- Guides the moving copper stem of a vacuum interrupter and stops it turning, because a twist would ruin the thin bellows round it.
- Datum: underside of the interrupter's steel end cup, up positive. The cup's floor is 1.5 mm thick with a 30 mm hole.
- Stem: 21.95 mm diameter with two flats 18.95 mm across. With the contacts open the flats end at +26 mm; closing lifts them 9 mm.
- Above the floor the bellows leaves a 31 mm bore.
- Below the floor lies a fixed copper seat with a square window, 32.2 mm wide with 6 mm corner radii and 14 mm deep.
- It goes in from below, after the interrupter has been brazed and cast in resin, where no tool reaches behind the floor.
- 10,000 strokes in dry air with no lubricant, outdoors from -40 to +40 °C, beside a stem that carries 630 A.
- Quantity: 6,000 a year.

Acetal slides on copper without grease, and as the guide is fitted after brazing it never sees furnace heat. At 6,000 a year an injection mould pays, and it forms the flats, flange and snap bead in one shot.

The torque path is short. The bore's flats hold the stem with 0.2 mm of play at their tight upper end, and a 32 mm square flange, 3 mm thick, sits in the seat's window with 0.1 mm on each side.

The cold sets that play. Per metre and kelvin acetal shrinks by 0.11 mm and copper by 0.017 mm, so from 20 down to -40 °C the flats close in by 19.15 × 0.000093 × 60 = 0.11 mm. A bore 19.05 mm across the flats has only 0.1 mm of play and would grip the stem. This one is 19.15 mm across them at its upper end, which leaves 0.09 mm of play at -40 °C.

A bead 30.75 mm across snaps through the 30 mm hole and holds behind the floor. The squeeze is 0.75 / 30.75 = 2.4%, which acetal springs back from. A cone above the bead leads it in.

The body stands 22 mm above the flange, one stem diameter, and ends 4 mm short of the end of the stem's flats. Two flats on its outside follow those in the bore, so the wall above the bead stays near 2.6 mm and cools evenly. The bore widens downward by 0.6° a side to release the core.

CAD program (CadQuery, mm):

```python
"""Stem guide."""

import math
import cadquery as cq

RUN = 0.05
MOULD_DRAFT = 0.6
DRAFT = math.tan(math.radians(MOULD_DRAFT))
END_CUP_T = 1.5
END_CUP_HOLE = 30
STEM_D = 22
STEM_FLATS = 19
GUIDE_FLANGE = (32, 3, 6)
GUIDE_L = 22
GUIDE_BEAD = (0.4, 3)
GUIDE_ROOT = 0.5
GUIDE_WALL = 2.8


def outline(points):
    """A polygon; a corner with a third number is rounded by it."""
    sketch = cq.Sketch().polygon([p[:2] for p in [*points, points[0]]])
    for p in points:
        if len(p) > 2:
            sketch = sketch.vertices(cq.selectors.NearestToPointSelector((p[0], p[1], 0))).fillet(p[2]).reset()
    return sketch


def guide_bore():
    """The hole that takes torque from a shaft with two flats."""
    t = GUIDE_FLANGE[1]
    length = GUIDE_L + t
    r, flat = (STEM_D + 3 * RUN) / 2, (STEM_FLATS + 3 * RUN) / 2  # acetal closes in on the copper in the cold
    wider = DRAFT * length
    cone = cq.Workplane(obj=cq.Solid.makeCone(r + wider, r, length, pnt=cq.Vector(0, 0, -t)))
    flats = (
        cq.Workplane("YZ")
        .polyline([(-flat - wider, -t), (flat + wider, -t), (flat, GUIDE_L), (-flat, GUIDE_L)])
        .close()
        .extrude(STEM_D, both=True)
    )
    return cone.intersect(flats)


def make_stem_guide():
    """Snaps into the end cup. Its bore holds the stem's flats and its square flange lies in the ring seat, so the bellows cannot be twisted."""
    seat, (side, t, corner), (bead, high) = (END_CUP_HOLE - RUN) / 2, GUIDE_FLANGE, GUIDE_BEAD
    flange = (
        cq.Workplane("YX")
        .placeSketch(cq.Sketch().rect(side, side).vertices().fillet(corner))
        .extrude(t, taper=MOULD_DRAFT)
    )
    barrel = (
        cq.Workplane("XZ")
        .placeSketch(outline([
            (0, -1), (side / 2 - 1, -1), (side / 2 - 1, 0), (seat - END_CUP_T, 0, GUIDE_ROOT),
            (seat, END_CUP_T), (seat + bead, END_CUP_T + 0.2), (seat + bead, high),
            (seat - 1, 2 * high), (seat - 1 - DRAFT * GUIDE_L, GUIDE_L), (0, GUIDE_L),
        ]))
        .revolve(360, (0, 0, 0), (0, 1, 0))
    )
    guide = flange.union(barrel)
    flat = STEM_FLATS / 2 + GUIDE_WALL
    for s in (-1, 1):
        # keeps the wall even
        guide = guide.cut(
            cq.Workplane("YZ")
            .placeSketch(outline([
                (s * flat, 0, GUIDE_WALL / 4), (s * side, 0), (s * side, GUIDE_L),
                (s * (flat - DRAFT * GUIDE_L), GUIDE_L),
            ]))
            .extrude(side, both=True)
        )
    return guide.cut(guide_bore())


result = make_stem_guide()
```
